- Leads coolant from the bottom of a pump's inlet up to the lowest impeller, round a priming screw. Air must not get in on the way.
- Datum: the underside of the lowest casing chamber's floor. This floor is 304 sheet with a 31.5 mm hole.
- Chamber: a spigot of 77.5 mm diameter rises from the floor's edge, with 1.6 mm radius at the corner. A wider shoulder follows 6.9 mm up.
- Screw: 30 mm across, from 19 to 1.4 mm below the datum, 3,420 rpm. It sweeps 3 m³/h.
- Inlet cup: 84.6 mm bore. It needs centring from this part. Screens on its wall end 2.9 mm above the datum.
- The cup's side windows lie 4.1 to 25.1 mm below the datum and may stand partly in air. Its bottom strainer is 36.3 mm below.
- Emulsion, 5 to 60 °C.
- 8,000 a year.

One stepped shell guides the liquid, seals to the chamber and centres the inlet cup. It is drawn from 0.8 mm 304 sheet in four steps with one anneal; then the bottom is trimmed off to open the mouth. The same steel as the chamber makes an airtight weld to its floor possible.

- **Bore:** 31 mm leaves 0.5 mm round the screw, so little liquid slips back.
- **Mouth:** 28.1 mm below the datum. That is 3 mm under the windows, so air has no straight way in from an uncovered window. The 8.2 mm left above the strainer gives π × 31 × 8.2 = 800 mm² to enter, more than the bore's 755 mm². At 3 m³/h the liquid enters there at 1.0 m/s, which takes 55 mm of head. A surface only 3 mm over the mouth is drawn down into it, so the tube as drawn doesn't keep air out at full flow when the windows are nearly bare. For full flow the pump needs a marked lowest level, 10 mm above the datum, which keeps the windows covered.
- **Socket:** the shell spreads under the floor and turns up round the spigot with 0.1 mm a side, which centres it for welding.
- **Brim:** 84.4 mm across, it centres the cup with 0.1 mm a side. It lies 4.0 to 4.8 mm above the datum, between the screens and the chamber's shoulder.

The model, in build123d:

```python
"""Suction tube, z up from its mouth. The datum, the underside of the chamber's floor, is at z = TUBE_L = 28.1.

FIRST_SEAM, FLOORS and TUBE_Z are heights from a level 14 mm below the mouth.
"""

from build123d import *

STACK_R = 43.5
PITCH = 21
CHAMBERS = 9
FIRST_SEAM = 49
NEST_R = 38.75
NEST_DEPTH = 6.9
NEST_PLAY = 0.1
FLOORS = [FIRST_SEAM - NEST_DEPTH + i * PITCH for i in range(CHAMBERS + 1)]
BLADE_D = 30
TUBE_Z, TUBE_GAP, TUBE_T, TUBE_BEND = 14, 0.5, 0.8, 1.6  # suction tube round the screw: its mouth lies below the windows
TUBE_L, TUBE_BRIM = FLOORS[0] - TUBE_Z, 4.8  # its top cups the lowest chamber's spigot, and its brim centres the inlet cup
CUP_T = 1.2


def sheet_section(line, t, bend):
    """Section of sheet t thick along its middle line; bend is the inside radius, or one for each corner."""
    with BuildSketch() as section:
        with BuildLine():
            FilletPolyline(*line, radius=[r + t / 2 for r in bend] if isinstance(bend, tuple) else bend + t / 2)
        trace(line_width=t)
    return section.sketch.clean()


def tube_line():
    """Middle line: up from the mouth, out under the lowest chamber's floor, up round its spigot and out to the cup's bore."""
    half = TUBE_T / 2
    wall, floor, socket, brim = BLADE_D / 2 + TUBE_GAP + half, TUBE_L - half, NEST_R + NEST_PLAY + half, TUBE_L + TUBE_BRIM - half
    return [(wall, 0), (wall, floor), (socket, floor), (socket, brim), (STACK_R - CUP_T - NEST_PLAY, brim)]


line = tube_line()
t = TUBE_T
bend = TUBE_BEND

with BuildPart() as shell:
    with BuildSketch(Plane.XZ):
        add(sheet_section(line, t, bend))
    revolve(axis=Axis.Z)

result = shell.part
```
